The underside of a battery-driven table automaton needs a removable floor that carries the cells and a small circuit board. Datum: the rear left corner of the box's opening, x to the right, y forward.

- Opening 123 x 66 mm, 2 mm deep up to four corner bosses with M3 threads at x = 4 and 119, y = 4 and 62.
- Cell holder 59 x 33 mm, centred at (92, 36), held by M3 x 6 countersunk screws at (78, 28.25) and (106, 43.75).
- Board 36 x 22 x 1.6 mm, centred at (42, 48), with 2.4 mm holes at (28, 41.5) and (56, 41.5) for 2.2 mm tapping screws. Soldered pins stick out below it. Plugs are pushed down on sockets along its front edge.
- Four stick-on feet, 10 mm across, go underneath and carry 340 g.
- Opened at each change of cells. Indoors; one a year.

The floor is a plate with things standing on one side, so it prints flat with no support. I take PETG, which bears repeated screwing.

The plate is 122.6 x 65.6 x 2 mm. It has 0.2 mm of play a side, fills the opening's depth and bears on the corner bosses, so the feet's load goes straight into the box. Four 3.4 mm holes pass the screws.

The holder stands on two rails, 8 mm wide and 4 mm high. Each takes a brass M3 insert 4 mm long, which the 2 mm plate couldn't hold.

The board rests on two 5.5 mm posts, 6 mm high, with 1.7 mm pilots for the tapping screws. This height keeps the soldered pins off the plate. Both posts stand behind the board's middle, so pushing in a plug at the front would bend it down. Two props of the same height under the front edge take that push.

The model, in CadQuery:

```python
"""Floor. The opening's rear left corner, the brief's datum, is at x = -79, y = -22 here; z = 0 is the table, and the plate's underside is at z = 3."""

import cadquery as cq

PAD_H = 3  # rubber feet
BOX_X = (-81, 46)
BOX_Y = (-24, 46)
WALL = 2
SLIP = 0.2  # play a side of the floor in its opening
BOSS = 8
INSERT_D = 4
M3_HOLE = 3.4
LEAD_IN = 0.3
HOLDER_AT, HOLDER_RAIL = (13, 14), 4
BOARD_AT = (-37, 26)
BOARD_W = 22
BOARD_POST = 6
BOARD_HOLES = [(-14, -6.5), (14, -6.5)]
BOARD_PILOT = 1.7
HOLDER_W = 33
CELL_PITCH = 15.5
HOLDER_HOLES = [(-14, -CELL_PITCH / 2), (14, CELL_PITCH / 2)]
SIDES = (-1, 1)
FLOOR_TOP = PAD_H + WALL
INSIDE_X = (BOX_X[0] + WALL, BOX_X[1] - WALL)
INSIDE_Y = (BOX_Y[0] + WALL, BOX_Y[1] - WALL)
FLOOR_SCREWS = [(x - i * BOSS / 2, y - j * BOSS / 2) for i, x in zip(SIDES, INSIDE_X) for j, y in zip(SIDES, INSIDE_Y)]
UP = (True, True, False)


def inset(pair, by):
    return pair[0] + by, pair[1] - by


x0, x1 = inset(INSIDE_X, SLIP)
y0, y1 = inset(INSIDE_Y, SLIP)
top = cq.Workplane("XY", origin=(0, 0, FLOOR_TOP))
rail_top = top.workplane(offset=HOLDER_RAIL)

floor = (
    cq.Workplane("XY", origin=(x0, y0, PAD_H))
    .box(x1 - x0, y1 - y0, WALL, centered=False)
    .edges("|Z")
    .fillet(1)
    .faces(">Z")
    .edges()
    .chamfer(LEAD_IN)
)
floor = floor.copyWorkplane(top).pushPoints(FLOOR_SCREWS).hole(M3_HOLE)

rails = top.pushPoints([(HOLDER_AT[0] + x, HOLDER_AT[1]) for x, _ in HOLDER_HOLES]).box(
    BOSS, HOLDER_W, HOLDER_RAIL, centered=UP
)
floor = (
    floor.union(rails)
    .copyWorkplane(rail_top)
    .pushPoints([(HOLDER_AT[0] + x, HOLDER_AT[1] + y) for x, y in HOLDER_HOLES])
    .hole(INSERT_D)
)

posts = (
    top.pushPoints([(BOARD_AT[0] + x, BOARD_AT[1] + y) for x, y in BOARD_HOLES])
    .circle(2.75)
    .circle(BOARD_PILOT / 2)
    .extrude(BOARD_POST)
)
props = top.pushPoints([(BOARD_AT[0] + x, BOARD_AT[1] + BOARD_W / 2 - 1) for x in (-10.5, 10.5)]).box(
    3, 2, BOARD_POST, centered=UP
)  # props under the board's front edge

result = floor.union(posts).union(props)
```
